An operator stands at a slim control pedestal. Its upper panel holds the controls and a signal tower.

- Datum: the pedestal's front foot line and the floor. The panel fits between two side plates, 276 mm apart.
- It starts above the front panel, 45 mm back and 1,005 mm up, and ends at the rear, 400 mm back and 1,255 mm up.
- Touch panel: frame 236 x 170 mm, body 190 x 136 mm, four M4 screws on 214 x 150 mm.
- Three push buttons 30 mm across and an emergency stop with a 52 mm head, all for 22.3 mm holes, within reach below the screen. Nobody should hit the stop by accident.
- Signal tower: 56 mm across, upright on a level surface, 22.3 mm hole.
- It must stand firm when the stop is struck.
- 20 a year.

Screen and buttons want a slope that faces the operator, and the tower wants a level top. One folded sheet gives both: a 45 mm level strip in front, a 336 mm slope at 48 degrees, and an 85 mm level top.

The sheet is 2 mm DC01, bent twice and welded between the side plates, which hold it along both edges when someone strikes the stop.

The buttons stand in a row 65 mm up the slope, 60 mm apart, so the stop's head keeps 19 mm from the nearest button. The screen's middle is 200 mm up, which leaves 24 mm between its frame and the stop. Its 192 x 138 mm opening gives the body 1 mm all round and is hidden by the frame.

The tower's hole lies 352 mm back, near the middle of the level top, so its 56 mm base sits flat. All openings are laser-cut before bending.

The model, in build123d:

```python
"""Pedestal desk."""

from build123d import *

COVER_T = 1.5
CAP_T = 2
BEND_R = {COVER_T: 6, CAP_T: 3}
CLEAR = {4: 4.5, 5: 5.5, 6: 6.6, 8: 9, 10: 11, 12: 13.5, 20: 22}
DESK_W = 276
DESK = [(45, 1005), (90, 1005), (315, 1255), (400, 1255)]
TOWER_Y = 352
PANEL_HOLE = 22.3
SCREEN_CUT = (192, 138)
SCREEN_AT = 200
SCREEN_SCREWS = (214, 150)
BUTTON_X = (-90, -30, 30, 90)
BUTTON_AT = 65
DESK_PLANE = Plane((0, *DESK[1]), x_dir=(1, 0, 0), z_dir=(0, DESK[1][1] - DESK[2][1], DESK[2][0] - DESK[1][0]))
DOWN = (0, 0, -1)


def outline(points, corner=0):
    turning = sum(a[0] * b[1] - a[1] * b[0] for a, b in zip(points, points[1:] + points[:1]))
    with BuildSketch() as s:
        Polygon(*(points if turning > 0 else points[::-1]), align=None)
        if corner:
            fillet(s.vertices(), corner)
    return s.sketch


def folded(points, t):
    """A sheet that lies to the right of a line of (y, z) points, bent at each corner."""
    line = [Vector(p) for p in points]
    ways = [(b - a).normalized() for a, b in zip(line, line[1:])]
    rights = [Vector(w.Y, -w.X) for w in ways]
    other = [p + (a + b) * (t / (1 + a.dot(b))) for p, a, b in zip(line, rights[:1] + rights, rights + rights[-1:])]
    with BuildSketch() as s:
        add(outline([(p.X, p.Y) for p in line + other[::-1]]))
        for k in range(1, len(line) - 1):
            outer, inner = (line[k], other[k]) if ways[k - 1].cross(ways[k]).Z < 0 else (other[k], line[k])
            fillet(s.vertices().sort_by_distance(inner)[0], BEND_R[t])
            fillet(s.vertices().sort_by_distance(outer)[0], BEND_R[t] + t)
    return Plane.YZ * s.sketch


def holes(points, into, d, depth):
    with Locations(*[Plane(p, z_dir=-Vector(into)).location for p in points]):
        Hole(d / 2, depth)


with BuildPart() as p:
    extrude(folded(DESK, CAP_T), amount=DESK_W / 2, both=True)
    with BuildSketch(DESK_PLANE):
        with Locations((0, SCREEN_AT)):
            Rectangle(*SCREEN_CUT)
            with GridLocations(*SCREEN_SCREWS, 2, 2):
                Circle(CLEAR[4] / 2)
        with Locations(*[(x, BUTTON_AT) for x in BUTTON_X]):
            Circle(PANEL_HOLE / 2)
    extrude(amount=-CAP_T, mode=Mode.SUBTRACT)
    holes([(0, TOWER_Y, DESK[-1][1])], DOWN, PANEL_HOLE, CAP_T)

result = p.part
```
